- The treble side wall of an oud's pegbox, bearing 11 tapered friction pegs.
- Datum: the nut's front edge on the neck's face; x away from the body, y up.
- Peg axes (x, y): (4.7, -27.1), (12.9, -38.4), (20.7, -50.1), (28.0, -62.0), (34.7, -74.3), (41.3, -86.7), (48.3, -98.8), (55.9, -110.5), (64.2, -121.8), (72.9, -132.8), (82.2, -143.2).
- Odd-numbered pegs end flush with this cheek's outside, 6.6 mm thick there. Even-numbered ones enter through it. All taper 1:30.
- The glued core is 22 mm wide at the nut and narrows 1.5 degrees a side.
- The neck's end is a 45 degree scarf through the datum. The core's tenon, 14 mm wide, runs on past it into the neck. The nut sits on y = 0, x = 0 to 5. A finial closes the end at (99.4, -160).
- Each peg bears here with up to 35 N.
- 300 a year.

The peg axes lie on a shallow S, so the cheek follows them as a curved band of walnut, 8 mm to the front of the line and 12 mm to the back. Routed from flat board, it needs no bending.

At 6 mm thick, a seat of 6.6 mm bears 35 N at about 0.9 MPa. Neighbouring seats alternate between the thin and thick ends of their pegs, and about 6.9 mm of wood stays between them. In front of the largest seat there is about 4 mm.

The seats are cut after the cheek is glued to the core, each in one pass with its partner opposite, because the walls lean 1.5 degrees and separate holes would not line up. They are cut 0.012 mm under the peg's diameter, so that the taper grips.

The root is cut in the glued box as well: flat under the nut, at 45 degrees against the neck on either side of the core's tenon, and bevelled at the heel toward the neck's round. Where the bevel ends at the scarf, the cheek still stands about 1 mm proud of the neck, and is pared flush once the two are glued.

The part in CadQuery (millimetres):

```python
"""Treble cheek. Inner face on z = 0. Root, heel and seats are cut in the glued box, each peg's two seats in one pass; a seat is a little under its peg, so that the taper grips."""

import math
import cadquery as cq

SCARF = 45
NUT_L = 5
SPINE_START, SPINE_HEADING, SPINE_ARCS = (-6.5, -13), -50, [(350, -13), (280, 21)]  # the line of the pegs, so that each string clears those before its own
BOX_FRONT = 8
BOX_BACK = 12
ROOT_DROP = 18
BOX_COVE = 3.5
CORE_W, CHEEK_T, BOX_TAPER, ROOT_STOCK = 22, 6, 1.5, 1
HEEL_W, HEEL_HEADING = 23, -62  # the bevels that fair the cheeks into the neck
PEG_FIRST, PEG_PITCH = 18, 14
PEG_TIP = 6.6
PEG_TAPER = 1 / 30
PEG_GRIP = 0.012
SHANK_L = 54
STRINGS = [(-2.5, 0), *[(course - 1.5, side) for course in range(5) for side in (-0.5, 0.5)]]


def sin(degrees):
    return math.sin(math.radians(degrees))


def cos(degrees):
    return math.cos(math.radians(degrees))


def tan(degrees):
    return math.tan(math.radians(degrees))


def spine(distance, out=0):
    """A point along the pegbox's S-curve, moved out toward its front."""
    (x, y), heading = SPINE_START, SPINE_HEADING
    for radius, angle in SPINE_ARCS:
        turn = math.copysign(min(math.degrees(distance / radius), abs(angle)), angle)
        bend = math.copysign(radius, angle)
        x += bend * (sin(heading + turn) - sin(heading))
        y -= bend * (cos(heading + turn) - cos(heading))
        heading += turn
        distance -= radius * math.radians(abs(turn))
    return x - out * sin(heading), y + out * cos(heading)


def peg_place(k):
    """Pegs enter from the bass and treble sides in turn; each tip is flush with the far cheek."""
    side, (x, y) = (1 if k % 2 else -1), spine(PEG_FIRST + k * PEG_PITCH)
    z = -side * (CORE_W / 2 + CHEEK_T + y * tan(BOX_TAPER))
    return cq.Location(cq.Vector(x, y, z), cq.Vector(1, 0, 0), 90 - 90 * side)


def cheek_place(side):
    return cq.Location(cq.Vector(0, 0, side * CORE_W / 2), cq.Vector(1, 0, 0), side * BOX_TAPER)


ARC_LENGTHS = [radius * math.radians(abs(angle)) for radius, angle in SPINE_ARCS]
BEND, END = ARC_LENGTHS[0], sum(ARC_LENGTHS)

# the pegbox's back, which runs on into the neck
BACK_X, BACK_Y = spine(0, -BOX_BACK)
BACK_SLOPE = tan(SPINE_HEADING)
HEEL_X = (BACK_Y - BACK_X * BACK_SLOPE) / (tan(SCARF) - BACK_SLOPE)
HEEL_Y = HEEL_X * tan(SCARF)


def pegbox_side():
    """Core and cheeks as they are glued up: the tenon, the nut's seat with stock on it, and the S-curve."""
    return (
        cq.Workplane("XY")
        .moveTo(*spine(0, BOX_FRONT))
        .threePointArc(spine(BEND / 2, BOX_FRONT), spine(BEND, BOX_FRONT))
        .threePointArc(spine((BEND + END) / 2, BOX_FRONT), spine(END, BOX_FRONT))
        .lineTo(*spine(END, -BOX_BACK))
        .threePointArc(spine((BEND + END) / 2, -BOX_BACK), spine(BEND, -BOX_BACK))
        .threePointArc(spine(BEND / 2, -BOX_BACK), (BACK_X, BACK_Y))
        .lineTo(BACK_X + (ROOT_STOCK - BACK_Y) / BACK_SLOPE, ROOT_STOCK)
        .lineTo(0, ROOT_STOCK)
        .close()
        .extrude(CHEEK_T)
        .union(
            cq.Workplane("XY", origin=(-NUT_L, ROOT_STOCK - ROOT_DROP, 0))
            .box(2 * NUT_L, ROOT_DROP, CHEEK_T, centered=False)
        )
        .edges("|Z")
        .edges(cq.selectors.NearestToPointSelector((NUT_L, -ROOT_DROP, CHEEK_T / 2)))
        .fillet(BOX_COVE)
    )


side = 1

own, seat = cheek_place(side).inverse, (PEG_TIP - PEG_GRIP) / 2
root = cq.Plane(origin=(0, 0, 0), xDir=(1, 0, 0), normal=(0, 1, 0))
scarf = cq.Plane(origin=(0, 0, 0), xDir=(0, 0, 1), normal=(-sin(SCARF), cos(SCARF), 0))
bevel = cq.Plane(
    origin=(HEEL_X, HEEL_Y, side * HEEL_W / 2),
    xDir=(cos(HEEL_HEADING), sin(HEEL_HEADING), 0),
    normal=(sin(HEEL_HEADING), -cos(HEEL_HEADING), side),
)

cheek = pegbox_side()
for plane in (root, scarf, bevel):
    waste = cq.Workplane(plane).rect(400, 400).extrude(100)
    cheek = cheek.cut(cq.Workplane(obj=waste.val().moved(own)))

reamer = cq.Solid.makeCone(
    seat - PEG_TAPER / 2, seat + PEG_TAPER / 2 * (SHANK_L - 1), SHANK_L, pnt=cq.Vector(0, 0, -1)
)
for k in range(len(STRINGS)):
    cheek = cheek.cut(cq.Workplane(obj=reamer.moved(own * peg_place(k))))

result = cheek
```
